- Wheel centre for a light floor robot. It joins a soft tyre to a driven axle.
- Datum: the shoulder on the axle, with outboard positive.
- Axle end: 3 mm across, knurled, 8.8 mm long. Inboard of the shoulder it is 4 mm.
- A fixed wall stands 0.2 mm inboard of the shoulder. The wheel's rim must stay about 1 mm away from it.
- Tyre: 8 mm wide, centred at +4.8, free bore 24.6 mm, stretched on. Inside it has a central groove 26.4 mm across at its bottom, 1.4 mm wide there and 2.8 mm at its mouth. Six round keys of 1.8 mm cross the groove on a 27 mm circle.
- Loads: about 100 N down when a hand leans on the robot right over this wheel; 0.12 N m if this wheel alone is held.
- Water and hair.
- 400,000 a year, for two in each robot.

Torque has to pass from a thin axle into a soft tyre, and both joints should be quick to make by hand. I mould the hub in acetal, which takes a press fit and doesn't mind water.

The bore is 2.98 mm, for a light grip on the knurl. Its boss is 6.6 mm across and fills the axle end's 8.8 mm. Inboard it stands 0.8 mm proud of the rim, so it seats on the shoulder and keeps the rim 1 mm from the wall.

The rim is 25 mm across, which stretches the tyre by 1.6%. A ridge of 26.4 mm fits the tyre's groove and stops it walking off sideways. Six notches of 1.9 mm in the ridge take the keys, so the tyre can't creep round.

Rim and central web are both 1.6 mm thick, to cool evenly. The mould parts on the ridge, with the gate there too, and the tyre hides both marks.

The part in CadQuery (millimetres):

```python
"""Fixed hub. Its axis is Z, and its inboard side faces +Z. z = 0 is the middle of the rim's width; the axle's shoulder is at z = 4.8."""

import cadquery as cq

THIN_WALL = 1.6  # rim and web
PRESS_GRIP = 0.02  # on the diameter: 1% of strain at most, and a knurl carries the torque
LEAD_IN = 0.3
AXLE_SEAT_D = 3
END_PLAY = 0.2
WHEEL_WIDTH = 8
TRACK = 56
WHEEL_SIDE_GAP = 1
PARTITION_Y = (TRACK - WHEEL_WIDTH) / 2 - WHEEL_SIDE_GAP  # the fixed wall's face toward the wheel, from midway between the two wheels
RIM_D = 25
RIDGE_D = 26.4
RIDGE_WIDTH = 2
WHEEL_BOSS_D = 6.6
TYRE_KEYS, TYRE_KEY_D = 6, 2


def revolved(*corners):
    """A half section through corners (r, z), revolved about the Z axis."""
    return cq.Workplane("XZ").polyline(corners).close().revolve(360, (0, 0), (0, 1))


def bore(diameter, from_z, to_z):
    """A through bore on the Z axis, with a lead-in at both ends."""
    r = diameter / 2
    return revolved((0, from_z), (r + LEAD_IN, from_z), (r, from_z + LEAD_IN), (r, to_z - LEAD_IN), (r + LEAD_IN, to_z), (0, to_z))


AXLE_SHOULDER_Y = PARTITION_Y + END_PLAY
WHEEL_BOSS_END = TRACK / 2 - AXLE_SHOULDER_Y

half, web, ridge = WHEEL_WIDTH / 2, THIN_WALL / 2, RIDGE_WIDTH / 2
rim_r, inside_r, boss_r = RIM_D / 2, RIM_D / 2 - THIN_WALL, WHEEL_BOSS_D / 2
hub = revolved(
    (0, -half), (boss_r - 0.1, -half), (boss_r, -web), (inside_r, -web), (inside_r + 0.1, -half), (rim_r - 0.4, -half), (rim_r - 0.05, 0.4 - half),
    (rim_r, -ridge - 0.3), (RIDGE_D / 2, 0.3 - ridge), (RIDGE_D / 2, ridge - 0.3), (rim_r, ridge + 0.3),
    (rim_r - 0.05, half - 0.4), (rim_r - 0.4, half), (inside_r + 0.1, half), (inside_r, web), (boss_r, web), (boss_r - 0.1, WHEEL_BOSS_END), (0, WHEEL_BOSS_END))

# the web's corners with the boss and the rim
hub = hub.edges("%CIRCLE").filter(lambda e: abs(abs(e.Center().z) - web) < 0.01).fillet(0.5)

notches = (  # for the tyre's keys
    cq.Workplane("XY")
    .polarArray(rim_r + TYRE_KEY_D / 2, 180 / TYRE_KEYS, 360, TYRE_KEYS)
    .circle(TYRE_KEY_D / 2 - 0.05)
    .extrude(half, both=True)
)

result = hub.cut(notches).cut(bore(AXLE_SEAT_D - PRESS_GRIP, -half, WHEEL_BOSS_END))
```
